Two of these plates, 15 mm apart, join a spring-balanced arm to the steel post that it stands on.

Datum: the axis of the M5 screw that draws the plates together; x horizontal, y up.
- Arm pivots: 4 mm rivets at (-23.5, 0) and (2.5, 18).
- Post: its 15 mm diameter head stands upright between the plates with its axis at x = 27, from y = -34.5 to 10.5. The joint is permanent.
- A round cover of 63 mm diameter, centred on the datum, lies on the outer face and should hide the pivots.

Loads: 31 Nm in the plane of the plates, shared by the pair, and up to 500 N at each rivet hole. The M5 screw squeezes the arm's bushes with 720 N.

Indoor use, visible. 40,000 a year, two per product.

The plate is blanked and pierced from 2 mm S355 in one stroke. A rivet's 500 N bears on 4 x 2 mm with 63 MPa.

Most of the outline is a disc of 30.5 mm radius, which ends 1 mm inside the cover's edge. A disc alone would touch the post along only about 24 mm. I add a rounded tongue that runs down to y = -31 and makes the contact about 40 mm long. Over most of that length the plate's edge passes the post's axis by 2 mm or more, so plate and post form a natural groove for a TIG weld. Half of 31 Nm loads that weld with 15,500 / (40² / 6) = 58 N per mm at its ends.

The rivet holes are 4.2 mm and the screw hole is 5.5. The thinnest web, outside the first pivot, is 4.9 mm. Corners are rounded for the die, and the plates are electrocoated after welding.

CAD program (CadQuery, mm):

```python
"""Base plate."""

from math import hypot
import cadquery as cq

PLATE_T = 2
RIVET_HOLE = 4.2
DISC_R = 31.5
BASE = cq.Vector(-27, 187.5)
BASE_PIVOT = cq.Vector(-23.5, 0)
LOWER_SPAN = cq.Vector(26, 18)

BASE_PIVOTS = [BASE_PIVOT, BASE_PIVOT + LOWER_SPAN]

lug = (
    cq.Workplane("XY")
    .center(-BASE.x - 7, -12)
    .rect(18, 38)
    .extrude(PLATE_T)
    .edges("|Z")
    .fillet(4)
)

outline = (
    cq.Workplane("XY")
    .circle(DISC_R - 1)
    .extrude(PLATE_T)
    .union(lug)
    .edges("|Z")
    .filter(
        lambda e: abs(hypot(e.Center().x, e.Center().y) - DISC_R + 1) < 0.01
        and e.Center().y < -1
    )
    .fillet(3)
)

result = (
    outline.faces(">Z")
    .workplane(origin=(0, 0, 0))
    .pushPoints([(p.x, p.y) for p in BASE_PIVOTS])
    .hole(RIVET_HOLE)
    .faces(">Z")
    .workplane(origin=(0, 0, 0))
    .hole(2 * 2.75)
)
```
